A servo moves each control surface of a drone through a pushrod. Design the inner end plate of the surface with the lever that the rod pulls. All four surfaces use it, so 480 a year.

Datum is the hinge line, with y aft and z up.
- The surface has a round nose of 7 mm radius about the hinge and tapers to 1.8 mm thick at y 55. The plate is glued to its end.
- A nylon bush, 9.9 mm outside, passes through at the hinge.
- The pushrod's M3 ball stud sits at z -24, straight under the hinge. The ball's middle is 4 mm outboard of the plate's outboard face.
- The fixed skin ahead ends 6.5 mm in front of the hinge, about 7.7 mm below it.
- The surface turns 25° each way. There is 3.15 mm between its end and the rib beside it, of which the glue takes 0.15 mm and 1 mm must stay free.

Peak servo torque is 3 N m. It hangs out in wind and rain.

At a 24 mm lever, 3 N m pulls with 125 N, and at full throw, where the lever is down to 21.8 mm, with 138 N. On a 3 mm hole in a 2 mm plate that is 23 MPa, which glass-epoxy laminate takes easily, and it hardly swells in rain. The 2 mm also uses exactly the room beside the surface. I rout it from sheet, outline and holes in one go, with a carbide cutter, as glass blunts steel, and with the dust drawn off.

The lever itself would be too weak in phenolic laminate. The ball's middle stands 5 mm off the middle of the plate, so the pull also bends the lever sideways. At its neck, 9.6 mm wide from the corner at z -13, that gives 99 MPa with the surface 25° down, and the pull in the plate's own plane adds 26. Phenolic laminate breaks at some 100 MPa, and this is 125. Glass-epoxy laminate bears over 300 MPa along its weave, 2.4 times what the neck sees. On the diagonal it bears much less, so I turn the outline on the sheet until the weave runs along the lever's rear edge.

Plate and lever are one piece, so the pull goes straight into a glue area the size of the whole section. The 10 mm hole seats the bush.

The lever is broad behind, running from the eye to y 24, because that is where there is room. In front it must miss the fixed skin. With the surface 25° down the lever swings forward, and a straight front edge would hit the skin's lip. So I set the edge back to 3 mm behind the hinge between z -6 and -13, and only then bring it forward to the eye. The eye is 9 mm across.

CAD program (CadQuery, mm):

```python
"""Horn."""

import math
import cadquery as cq

EDGE = 0.85  # sets the taper; half the trailing edge comes out at 0.89
FLAP, FLAP_R = 55, 7  # control surfaces: hinge to trailing edge, nose radius
END_PLATE = 2  # glass-epoxy sheet, its weave along the lever's rear edge
HINGE_BUSH = (10, 12)
HORN = 24
WEDGE = (FLAP_R - EDGE) / FLAP


def flap_section():
    """A control surface's section about its hinge, in X and Y."""
    lean = math.atan(WEDGE)
    nose = (FLAP_R * math.sin(lean), FLAP_R * math.cos(lean))
    half = nose[1] - WEDGE * (FLAP - nose[0])
    return (
        cq.Workplane("XY")
        .moveTo(*nose)
        .threePointArc((-FLAP_R, 0), (nose[0], -nose[1]))
        .lineTo(FLAP, -half)
        .lineTo(FLAP, half)
        .close()
    )


def make_horn():
    """The inner end plate of a control surface, with its lever. Drawn flat: from the hinge line X runs aft (the brief's y) and Y up (its z)."""
    lever = (
        cq.Workplane("XY")
        .polyline([(3, -6), (3, -13), (-3.2, -HORN + 3.2), (3.2, -HORN - 3.2), (24, -4)])
        .close()
        .extrude(END_PLATE)
    )
    eye = cq.Workplane("XY").center(0, -HORN).circle(3.2 * math.sqrt(2)).extrude(END_PLATE)
    return (
        flap_section()
        .extrude(END_PLATE)
        .union(lever)
        .union(eye)
        .faces(">Z")
        .workplane(origin=(0, 0, 0))
        .hole(HINGE_BUSH[0])
        .faces(">Z")
        .workplane(origin=(0, -HORN, 0))
        .hole(2 * 1.5)
    )


result = make_horn()
```
